Needed: 300 a year of the wall that closes the back of a 540 mm wide RF equipment case and lets out part of its cooling air. Coordinates are (x, z) in mm, x from mid-width, positive to the left as seen from behind with the cover down, and z from the outer face of the 2 mm cover.

- The base plate's inner face is at z 180.
- M4 nuts wait behind the wall at x 0, ±90, ±180 on z 171; x ±30, ±90 on z 129; x ±141 on z 20, 70, 120; and x ±259 on z 30, 91, 152.
- A switch bracket inside has M4 nuts at x 37 and 53 on z 38.
- The cover's M3 screws come at x 0 and ±190, 11 mm in from the rear face.
- Air leaves a duct that lies between z 140 and 164, centred on x -25.5. It needs 1,000 mm² of opening, no hole over 5 mm.
- The wall is part of the RF shield, in clean-room air.

A shield wall with scattered screw holes and one vent field suits punched and bent sheet. I use 5052-H32, 2 mm thick, with a clear conversion coat that stays conductive at the joints.

The web is 540 x 178 mm and fills the space between cover and base plate. Three tabs turn inward at the cover edge, 18 mm deep, and carry one M3 clinch nut each. The cover can then stay a flat sheet.

The vent is four staggered rows of 4 mm holes at 6 mm pitch. That makes 98 holes and 1,230 mm², above the 1,000 asked. The field runs from z 142 to 162, so it opens only into the duct. The M4 screws all pass through 4.5 mm clearance holes, which leave the panel some play on its many nuts.

CAD program (build123d, mm):

```python
"""Rear panel."""

from math import sqrt
from build123d import *

WIDTH, DEPTH, HEIGHT = 540, 292, 185
SHEET = 2
PLATE = 5
FLANGE = 18
END, BACK, CEILING, BEND = WIDTH / 2, DEPTH / 2, HEIGHT - PLATE, 2 * SHEET
WEB_Z = SHEET + BEND
PANEL_FLANGES = [(-251, -132.5), (-19, 19), (132.5, 251)]
VENT_D = 4
VENT_PITCH = 6
VENT_ROW = VENT_PITCH * sqrt(3) / 2
CLEAR = {2: 2.4, 2.5: 2.9, 3: 3.4, 4: 4.5, 5: 5.5, 6: 6.6}
CLINCH = {3: 4.2, 4: 5.4}  # holes for self-clinching nuts and standoffs
ROOF_Z = 140
BRACKET_X = 45
POST_XS = (0, -51)
X, Y, Z = Vector(1, 0, 0), Vector(0, 1, 0), Vector(0, 0, 1)


def from_below(points, z=0):
    return [Pos(x, y, z) * Rot(0, 180, 0) for x, y in points]


def on_front(points):
    return [Plane((x, -BACK, z), X, -Y).location for x, z in points]


def on_rear(points):
    return [Plane((x, BACK, z), -X, Y).location for x, z in points]


def both(places):
    """The places of the right-hand side, then their twins on the left."""
    planes = [Plane(place) for place in places]
    return places + [Plane(*[(-v.X, v.Y, v.Z) for v in (p.origin, p.x_dir, p.z_dir)]).location for p in planes]


def around(places, points, z=0):
    return [place * Pos(x, y, z) for place in places for x, y in points]


def vents(columns, rows, short_first):
    """A centred field of staggered holes, its rows long and short in turn."""
    counts = [columns - (row + short_first) % 2 for row in range(rows)]
    return [((i - (n - 1) / 2) * VENT_PITCH, (row - (rows - 1) / 2) * VENT_ROW) for row, n in enumerate(counts) for i in range(n)]


RAIL_XS, ROOF_XS, END_ZS, END_X, WALL_X = range(-180, 181, 90), range(-90, 91, 60), (30, 91, 152), 259, 141
RAIL_Z = 171
RAIL_FRONT, RAIL_REAR = (face([(x, RAIL_Z) for x in RAIL_XS]) for face in (on_front, on_rear))
ROOF_REAR = on_rear([(x, ROOF_Z - 11) for x in ROOF_XS])
END_FRONT, END_REAR = (face([(END_X, z) for z in END_ZS]) for face in (on_front, on_rear))
WALL_REAR = on_rear([(WALL_X, z) for z in (20, 70, 120)])
FRONT_COVER, REAR_COVER = (from_below([(x, y) for x in (-190, 0, 190)]) for y in (-135, 135))
REAR_SCREWS = RAIL_REAR + ROOF_REAR + both(WALL_REAR)
PARTITION_X = sum(POST_XS) / 2
BRACKET_SCREWS = on_rear([(BRACKET_X + x, 38) for x in (-8, 8)])
DUCT_VENTS = around(on_rear([(PARTITION_X, ROOF_Z + 12)]), vents(25, 4, False))  # they let out the duct's air


def holes(places, diameter, depth=2 * PLATE):
    with Locations(*places):
        Hole(diameter / 2, depth)


def slab(low, high, mode=Mode.ADD):
    with Locations(low):
        Box(*(Vector(high) - Vector(low)), align=Align.MIN, mode=mode)


def flange(start, along, out, up, length=FLANGE, t=SHEET):
    """A square bend of inside radius t and its leg; start is where the sheet's outer face ends."""
    with BuildSketch(Plane(start, out, out.cross(up))) as section:
        with Locations((0, 2 * t)):
            Circle(2 * t)
            Circle(t, mode=Mode.SUBTRACT)
        Rectangle(2 * t, 2 * t, align=Align.MIN, mode=Mode.INTERSECT)
        with Locations((t, 2 * t)):
            Rectangle(t, length - 2 * t, align=Align.MIN)
    extrude(section.sketch, along.length, dir=along.normalized())


def panel_blank():
    with BuildPart() as panel:
        slab((-END, -BACK, SHEET), (END, SHEET - BACK, CEILING))
        for left, right in PANEL_FLANGES:
            slab((left, -BACK, 0), (right, 0, WEB_Z), Mode.SUBTRACT)
            for relief in (left - SHEET, right):
                slab((relief, -BACK, 0), (relief + SHEET, 0, WEB_Z + SHEET / 2), Mode.SUBTRACT)
            flange((left, -BACK, WEB_Z), X * (right - left), -Z, Y)
        holes(FRONT_COVER, CLINCH[3])
    return panel.part


with BuildPart() as panel:
    add(panel_blank(), rotation=(0, 0, 180))
    holes(REAR_SCREWS + both(END_REAR) + BRACKET_SCREWS, CLEAR[4])
    holes(DUCT_VENTS, VENT_D)

result = panel.part
```
